Motor cables and clamps lie in an open well at the back of a robot's turret. The well needs a cover that comes off for service and keeps dust and splashes from falling on them. It can't seal the well, which is open to the sky forward of x −85 and drains through four 8 mm holes in its floor. The robot's IP54 rests on its sealed motors and plugs, and on a diaphragm over the cable tube. We make 1,500 robots a year.

Datum is the turning axis, x forward, y left:
- The casting's flat rim ends at radius 255, x −85, y −182 and y +130.
- The opening ends at radius 236, x −104, y −163 and y +49.
- M5 threads: (−214, 119), (−244, 17), (−222, −104), (−179, −167), (−95, −168), (−95, −40), (−95, 120).
- A bracket foot, 6 mm thick, stands on top of the cover. It is held by M6 threads in the casting at (−150, 90) and (−118, 90), beside the opening.
- The cover bears no other load, and hands touch its edge.

The rim is flat, so a flat sheet does the job: 2 mm DC01 steel, cut by laser and powder coated. It needs no folds, because seven screws round the edge hold it down and a bead of liquid gasket seals it.

The outline follows the casting's rim 2 mm inside it, so a rough casting edge never leaves the sheet overhanging. It still laps the opening by 17 mm along the back, the front and the right side, which is room for screws and gasket.

The M5 screws pass 5.5 mm holes and the bracket's M6 screws 6.6 mm holes. The bracket's foot clamps the sheet against the casting, so its load doesn't bend the cover.

The sheet measures 308 × 166 mm. Hands reach under the cover when they lift it off, and would meet a sharp laser-cut edge there if only the upper one were broken. The cover is too long for our tumbler, so both edges, upper and lower, are broken by 0.4 mm on the mill.

The model, in build123d:

```python
"""Turret lid."""

import math
from collections import namedtuple
from build123d import *

Cut = namedtuple("Cut", "kind way at spots size depth cored", defaults=[0])
Servo = namedtuple("Servo", "frame length cap flange pilot pilot_h pcd screw shaft shaft_l")
Cycloid = namedtuple("Cycloid", "od flange body spigot nose output output_z bore pcd count hole")
Gear = namedtuple("Gear", "module teeth shift start end backlash")
Sheet = namedtuple("Sheet", "t corners holes flanges", defaults=[()])
MID = [(0, 0)]


def polar(r, angle, centre=(0, 0)):
    return centre[0] + r * math.cos(math.radians(angle)), centre[1] + r * math.sin(math.radians(angle))


def bolt_circle(d, count, start=0.0, centre=(0, 0)):
    return [polar(d / 2, start + 360 * k / count, centre) for k in range(count)]


def four(du, dv, centre=(0, 0)):
    return [(centre[0] + a * du / 2, centre[1] + b * dv / 2) for a, b in ((-1, -1), (1, -1), (1, 1), (-1, 1))]


def rect(u0, u1, v0, v1, r=0):
    return [(u0, v0, r), (u1, v0, r), (u1, v1, r), (u0, v1, r)]


SHOULDER = (170, 447)
STOCK = 3
LEAD_IN = 0.5
EDGE_BREAK = 0.4
TIGHT = 0.02
PITCH = {3: 0.5, 4: 0.7, 5: 0.8, 6: 1, 8: 1.25, 10: 1.5, 12: 1.75, 13.2: 1.337, 14: 2, 20: 1.5, 25: 1.5, 32: 1.5}  # 13.2 is the R1/4 pipe thread
RING_GAP = {1: 0.75, 1.5: 1.15, 2: 1.55, 3: 2.3, 3.1: 2.4}  # an O-ring's cord, and what it is squeezed to
MARK = (2, 3)
SERVO_130 = Servo(130, 145, 32, 14, 110, 5, 145, 8, 22, 57)
RV_50C = Cycloid(222, 24, 182, 21, 41, 160, 45, 57, 204, 8, 11)
RV_40E = Cycloid(190, 20, 160, 20, 41, 135, 45, 36, 175, 16, 9)
J1_PINION, J1_WHEEL = Gear(1.5, 28, 0, 194, 210, 0.06), Gear(1.5, 104, 0, 195, 209, 0.06)
J1_MOTOR = (0, J1_PINION.module * (J1_PINION.teeth + J1_WHEEL.teeth) / 2)
LOOM_CLAMP = (17, 31, 16)
LEAD_CLAMP = (20, 35, 16)
J1_CLAMPS = (LOOM_CLAMP, LEAD_CLAMP)
TURRET_Z = 165
BOSS_R = 100
BOSS_Y = (-47, 10)
J1_MOTOR_Z = 252
TAIL_R, TAIL_FRONT, TAIL_Y, TAIL_Z = 255, -85, (-182, 130), (196, 290)
TURRET_GLAND = (6, -152)
J2_PORT_Y = -17
TURRET_CLAMPS, TURRET_CLAMP_Z = [(-118, -29), (-118, 17)], 256
STOP_PIN_D = 20
STOP_SOCKET = 30
J1_STOP_R = 128
J1_OUTLET = (20, -66)
MOUTH_Z = 236
LIFTING_EYES, SHOULDER_EYE, SHOULDER_EYE_Z, EYE_COLLAR = [(-60, -140), (-114, 156)], (130, -8), 542, 30  # seats for three eye bolts DIN 580 M12, whose rings turn clear all round
J2_ZERO = 5.5  # its scale stands so many degrees under the level
HOLDER_Y = 60
TURRET = dict(
    sole=Cut("face", "-Z", TURRET_Z, MID, 380, STOCK, 170),
    pilot=Cut("seat", "-Z", TURRET_Z, MID, RV_50C.body, 22, 170),
    bearing=Cut("seat", "-Z", 213, MID, 90 + TIGHT, 8.5, 56),  # the outer ring floats
    relief=Cut("sink", "-Z", 221.5, MID, 83, 1.5, 56),
    seal=Cut("seat", "-Z", 223, MID, 72, 8, 56),
    case_bolts=Cut("tap", "-Z", TURRET_Z, bolt_circle(RV_50C.pcd, RV_50C.count, 22.5), 10, 20),
    j1_stop=Cut("seat", "-Z", TURRET_Z, [(-J1_STOP_R, 0)], STOP_PIN_D, STOP_SOCKET),
    weeps=Cut("drill", "-Z", TURRET_Z, bolt_circle(324, 4, 45), 8, 12),  # they drain the bowl outside the base's drum
    mouth=Cut("face", "+Z", MOUTH_Z, MID, rect(-56, 56, -44, 35, 10), STOCK),
    mouth_screws=Cut("tap", "+Z", MOUTH_Z, four(76, 40), 4, 8),
    eye_seats=Cut("sink", "+Z", TAIL_Z[1] + 2, LIFTING_EYES, EYE_COLLAR + 2, 3),
    eyes=Cut("tap", "+Z", TAIL_Z[1] - 1, LIFTING_EYES, 12, 22),
    shoulder_eye_seat=Cut("sink", "+Z", SHOULDER_EYE_Z + STOCK, [SHOULDER_EYE], EYE_COLLAR + 2, STOCK),
    shoulder_eye=Cut("tap", "+Z", SHOULDER_EYE_Z, [SHOULDER_EYE], 12, 22),
    mark=Cut("drill", "+X", SHOULDER[0] + BOSS_R, [(BOSS_Y[0] + 4, polar(BOSS_R, -J2_ZERO, SHOULDER)[1])], *MARK),
    j1_pad=Cut("face", "+Z", J1_MOTOR_Z, [J1_MOTOR], rect(-69, 69, -69, 69, 24), STOCK),
    j1_pilot=Cut("seat", "+Z", J1_MOTOR_Z, [J1_MOTOR], SERVO_130.pilot, SERVO_130.pilot_h + RING_GAP[3.1]),
    pinion_room=Cut("sink", "+Z", J1_MOTOR_Z - 7, [J1_MOTOR], 52, 62),
    j1_screws=Cut("tap", "+Z", J1_MOTOR_Z, bolt_circle(SERVO_130.pcd, 4, 45, J1_MOTOR), 8, 14),
    lid_seat=Cut("face", "+Z", TAIL_Z[1], MID, rect(-270, TAIL_FRONT + 6, -200, 190), STOCK + 1),
    lid_screws=Cut("tap", "+Z", TAIL_Z[1], [*(polar(TAIL_R - 10, a) for a in (151, 176, 205, 223)), (-95, -168), (-95, -40), (-95, 120)], 5, 14),
    holder_screws=Cut("tap", "+Z", TAIL_Z[1], [(-150, HOLDER_Y + 30), (-118, HOLDER_Y + 30)], 6, 15),
    clamp_pad=Cut("face", "+Z", TURRET_CLAMP_Z, MID, rect(-132, -106, -58, 46, 12), STOCK),
    clamp_screws=Cut("tap", "+Z", TURRET_CLAMP_Z, [(x, y + s * span / 2) for (x, y), (_, span, _) in zip(TURRET_CLAMPS, J1_CLAMPS) for s in (-1, 1)], 5, 10),
    gland_seat=Cut("sink", "+Z", TAIL_Z[1] + 20, [TURRET_GLAND], 52, 54),  # room for a socket spanner of 36
    gland=Cut("tap", "+Z", TAIL_Z[1] - 34, [TURRET_GLAND], 32, 16),
    grease=Cut("sink", "+Z", SHOULDER[1] + BOSS_R, [(SHOULDER[0], J2_PORT_Y)], 18, 2),
    fill=Cut("tap", "+Z", SHOULDER[1] + BOSS_R - 2, [(SHOULDER[0], J2_PORT_Y)], 13.2, 12),  # R1/4 grease plug
    fill_way=Cut("drill", "+Z", SHOULDER[1] + BOSS_R - 14, [(SHOULDER[0], J2_PORT_Y)], 8, 22),
    j2_face=Cut("face", "-Y", BOSS_Y[0], [SHOULDER], 2 * BOSS_R + 4, 15, 138),
    j2_pilot=Cut("seat", "-Y", BOSS_Y[0], [SHOULDER], RV_40E.body, 21, 135),
    j2_bolts=Cut("tap", "-Y", BOSS_Y[0], bolt_circle(RV_40E.pcd, RV_40E.count, 0, SHOULDER), 8, 18),
    side=Cut("face", "-Y", TAIL_Y[0], MID, rect(-190, 54, 178, 302), STOCK),
    side_screws=Cut("tap", "-Y", TAIL_Y[0], [(-22, 281), (32, 216), (-44, 198), (-147, 198), (-169, 236), (-115, 281)], 5, 9),
    j2_pad=Cut("face", "+Y", BOSS_Y[1], [SHOULDER], rect(-67, 67, -67, 67, 25), STOCK, 58),
    j2_motor_pilot=Cut("seat", "+Y", BOSS_Y[1], [SHOULDER], SERVO_130.pilot, SERVO_130.pilot_h + RING_GAP[3.1], 56),
    j2_screws=Cut("tap", "+Y", BOSS_Y[1], bolt_circle(SERVO_130.pcd, 4, 45, SHOULDER), 8, 14),
    j1_grease=Cut("sink", "+Z", 237, [J1_OUTLET], 18, 2),
    j1_drain=Cut("tap", "+Z", 235, [J1_OUTLET], 13.2, 26))  # R1/4 grease outlet of J1
LID_T = 2
ADD, CUT, COMMON = Mode.ADD, Mode.SUBTRACT, Mode.INTERSECT
AXES = {"X": Vector(1, 0, 0), "Y": Vector(0, 1, 0), "Z": Vector(0, 0, 1)}


def toward(way):
    return AXES[way[1]] * (1 if way[0] == "+" else -1)


def across(axis, level):
    """The sketch plane across an axis; it counts in the other two axes, in their order."""
    return {"X": Plane.YZ.offset(level), "Y": Plane.XZ.offset(-level), "Z": Plane.XY.offset(level)}[axis]


def seat(way, level, spot=(0, 0), turn=0):
    """A place whose z looks along way."""
    plane = across(way[1], level)
    return Plane(plane.from_local_coords(spot), plane.x_dir, toward(way)).location * Rot(0, 0, turn)


def chain(bends):
    """The face inside arcs (start, middle, end) that straight lines join."""
    edges = []
    for (a, m, b), (c, _, _) in zip(bends, bends[1:] + bends[:1]):
        if (b - a).length > 1e-6:
            edges.append(Edge.make_three_point_arc(a, m, b))
        if (c - b).length > 1e-6:
            edges.append(Edge.make_line(b, c))
    return Face(Wire(edges))


def outline(corners):
    """A polygon of corners (u, v) or (u, v, radius)."""
    points, bends = [Vector(c[0], c[1]) for c in corners], []
    for k, p in enumerate(points):
        r = corners[k][2] if len(corners[k]) > 2 else 0
        a, b = (points[k - 1] - p).normalized(), (points[(k + 1) % len(points)] - p).normalized()
        half = math.radians(a.get_angle(b)) / 2
        bends.append((p + a * (r / math.tan(half)), p + (a + b).normalized() * (r / math.sin(half) - r), p + b * (r / math.tan(half))) if r else (p, p, p))
    return chain(bends)


def disc(d, centre=(0, 0)):
    return Face(Wire.make_circle(d / 2, Plane(origin=centre)))


def prism(axis, start, end, shape, mode=ADD, taper=0.0):
    face = across(axis, start) * (outline(shape) if isinstance(shape, list) else shape)
    onward = AXES[axis] * math.copysign(1, end - start)
    return extrude(-face if taper and face.normal_at().dot(onward) < 0 else face, abs(end - start), onward, taper=taper, mode=mode)


def spun(axis, corners, centre=(0, 0), mode=ADD):
    """Corners (radius, level, fillet) revolved about an axis."""
    plane = across(axis, 0)
    origin = plane.from_local_coords(centre)
    return revolve(Plane(origin, plane.x_dir, plane.x_dir.cross(AXES[axis])) * outline(corners), Axis(origin, AXES[axis]), mode=mode)


def machine(*cuts):
    """Takes faces, seats and holes out of the part that is being built."""
    for cut in cuts:
        axis, out = cut.way[1], 1 if cut.way[0] == "+" else -1
        if cut.kind in ("face", "edge"):
            for spot in cut.spots:
                prism(axis, cut.at, cut.at + out * cut.depth, Pos(*spot) * outline(cut.size) if isinstance(cut.size, list) else disc(cut.size, spot), CUT)
            continue
        if cut.kind == "slot":
            shape = Pos(*cut.spots[0]) * outline(cut.size)
            prism(axis, cut.at, cut.at - out * cut.depth, shape, CUT)
            prism(axis, cut.at, cut.at - out * LEAD_IN, Face(shape.outer_wire().offset_2d(LEAD_IN)), CUT, 45)
            continue
        r = cut.size / 2
        if cut.kind == "seam":
            spun(axis, rect(r, r + STOCK, *sorted((cut.at, cut.at - out * cut.depth))), cut.spots[0], CUT)
            continue
        profile = [(0, 0), *([(r + LEAD_IN, 0), (r, -LEAD_IN)] if cut.kind in ("seat", "ream") else [(r, 0)]), (r, -cut.depth)]
        if cut.kind == "tap":
            core = r - PITCH[cut.size] / 2
            profile += [(core, -cut.depth), (core, -cut.depth - 2 * PITCH[cut.size])]
        tool = Solid.revolve(Plane.XZ * outline([*profile, (0, profile[-1][1])]), 360, Axis.Z)
        add([seat(cut.way, cut.at, spot) * tool for spot in cut.spots], mode=CUT)


def tail_plan(inset=0.0, right=TAIL_Y[0], left=TAIL_Y[1], front=TAIL_FRONT):
    with BuildSketch() as plan:
        Circle(TAIL_R - inset)
        add(outline(rect(-300, front - inset, right + inset, left - inset)), mode=COMMON)
        fillet([v for v in plan.vertices() if abs(v.Y) > 1], 8)
    return plan.face()


def blank(corners, holes):
    with BuildSketch() as flat:
        add(outline(corners) if isinstance(corners, list) else corners)
        for hole in holes:
            add(outline(hole) if isinstance(hole, list) else disc(hole[2], hole[:2]), mode=CUT)
    return flat.face()


def folded(sheet, *cuts):
    """The sheet lies under z = 0; its bends have an inner radius of one thickness."""
    t = sheet.t
    with BuildPart() as piece:
        prism("Z", -t, 0, blank(sheet.corners, sheet.holes))
        for flange in sheet.flanges:
            with BuildPart(mode=Mode.PRIVATE) as wing:
                prism("Y", -2 * t, -t, blank(flange.corners, flange.holes).mirror(Plane.XZ))
                for start, end in flange.spans:
                    prism("X", start, end, [(0, 0), (-2 * t, 0, 2 * t), (-2 * t, -2 * t), (-t, -2 * t), (-t, -t, t), (0, -t)])
            add(Pos(*flange.origin) * Rot(0, 0, flange.along) * wing.part)
        machine(*cuts)
    return piece.part


def clearance(cut, d):
    return [(*spot, d) for spot in cut.spots]


LID = Sheet(LID_T, tail_plan(2), clearance(TURRET["lid_screws"], 5.5) + clearance(TURRET["holder_screws"], 6.6))

with BuildPart() as lid:
    add(folded(LID))
    chamfer([e for face in lid.faces().filter_by(Axis.Z) for e in face.outer_wire().edges()], EDGE_BREAK)  # above and below, as hands lift the lid by its edge
result = lid.part
```
